- Lets a hanging glass lifter turn under its chain block, and carries it.
- Datum: centre of the block's underside.
- Guide sleeve: 12.2 mm bore, from 21.5 mm below to 6.5 mm above the datum. A hand brake's brass tip presses on the pin inside it.
- Thrust bearing: 12 × 26 × 9 mm, standing 7 mm above the datum. On it sits an M12 castle nut, 15 mm high. The block's ceiling is at 32 mm.
- Below: a 10 mm cross pin, 41 mm under the datum, carries a tongue 10 mm thick. The tongue's top corners lie 10 mm out and 9 mm above that pin.
- The tongue swings 27° each way and must stop before 40°.
- Load: 3.3 kN downward.
- Indoors; 60 a year.

Fork and shank are one piece, because a threaded joint between them could unscrew as the lifter turns. The piece is turned from 42CrMo4, then slotted and drilled.

The 12 mm shank fits the bearing. Its M12 thread carries 3,290 N on 84 mm², or 39 MPa. A 1 mm radius eases the step to the fork. A 3 mm cross hole near the end lets a pin lock the castle nut, so that it cannot back off either.

The fork is 26 mm round with a 10.4 mm slot, which gives the tongue 0.4 mm of play. Flats at 22 mm across give the cross pin's head and clip square seats, with 5.8 mm of steel on each side of the slot.

The slot's roof is 13 mm above the cross pin. The tongue's corners reach 13.5 mm, so they clear at 27° and touch at 33°. Above the roof, 6 mm of metal joins the fork's legs to the shank.

The model, in build123d:

```python
"""Swivel pin. Fork and shank in one; the castle nut is pinned through its end."""

from build123d import *

X, Y, Z = Vector(1, 0, 0), Vector(0, 1, 0), Vector(0, 0, 1)
UP = (Align.CENTER, Align.CENTER, Align.MIN)
CUT = Mode.SUBTRACT
SIDES = (-1, 1)
BEAM = (45, 4, 6)
BEAM_HALF = BEAM[0] / 2
THICK = 8
TILT_Z = 160
POST_L = 700
LUG_TOP = 38
POST_Z = TILT_Z + LUG_TOP + 2 * THICK
HEAD_Z = POST_Z + POST_L + THICK + BEAM_HALF
BOOM_Z = HEAD_Z + BEAM_HALF
PIVOT_Z = BOOM_Z + 36
SWAY_Z = PIVOT_Z + 218
SWAY_PIN_D = 10
TONGUE_T = 10
FORK_D, FORK_W, FORK_SLOT, FORK_LOW, FORK_ROOF, FORK_TOP = 26, 22, TONGUE_T + 0.4, 10, 13, 19  # heights from the sway pin
BLOCK_Z = 1262
BLOCK_FLOOR = 7
BLOCK_ROOM = (35, 25)
THRUST_H = 9
SWIVEL_D = 12
CASTLE_H = (10, 15)
NUT_PIN = (3, 18)
NUT_PIN_Z = BLOCK_FLOOR + THRUST_H + CASTLE_H[0] + 2


def frame(origin, z=Z, x=None):
    """A place with its z along z and its x along x."""
    return Location(Plane(origin, x_dir=x, z_dir=z))


def rod(d, start, length, way=Z, mode=Mode.ADD):
    with Locations(frame(start, way)):
        Cylinder(d / 2, length, align=UP, mode=mode)


def bore(d, start, length, way=Z):
    rod(d, start, length, way, CUT)


def block(x, y, z, mode=Mode.ADD):
    """A box between two x, two y and two z."""
    with Locations((min(x), min(y), min(z))):
        Box(abs(x[1] - x[0]), abs(y[1] - y[0]), abs(z[1] - z[0]), align=Align.MIN, mode=mode)


def turned(*profile, mode=Mode.ADD):
    """Revolves (radius, z) points about z."""
    with BuildSketch(Plane.XZ) as half:
        Polygon(*profile, align=None)
    revolve(half.sketch, Axis.Z, mode=mode)


def round_edge(part, radius, z):
    """A turned part's edge of that radius at that height."""
    return part.edges().filter_by(GeomType.CIRCLE).filter_by(lambda edge: abs(edge.radius - radius) < 0.001 and abs(edge.arc_center.Z - z) < 0.001)


r, shank, eye_z, top = FORK_D / 2, SWIVEL_D / 2, SWAY_Z - BLOCK_Z, BLOCK_FLOOR + BLOCK_ROOM[1] - 0.5
low, shoulder = eye_z - FORK_LOW, eye_z + FORK_TOP
with BuildPart() as part:
    turned((0, low), (r - 3, low), (r, low + 3), (r, shoulder - 0.5), (r - 0.5, shoulder), (shank, shoulder), (shank, top - 0.5), (shank - 0.5, top), (0, top))
    fillet(round_edge(part, shank, shoulder), 1)
    block((-FORK_SLOT / 2, FORK_SLOT / 2), (-r, r), (low, eye_z + FORK_ROOF), CUT)
    for side in SIDES:
        block((side * FORK_W / 2, side * r), (-r, r), (low, eye_z + FORK_ROOF), CUT)
    bore(SWAY_PIN_D, (-20, 0, eye_z), 40, X)
    bore(NUT_PIN[0], (0, -20, NUT_PIN_Z), 40, Y)

result = part.part
```
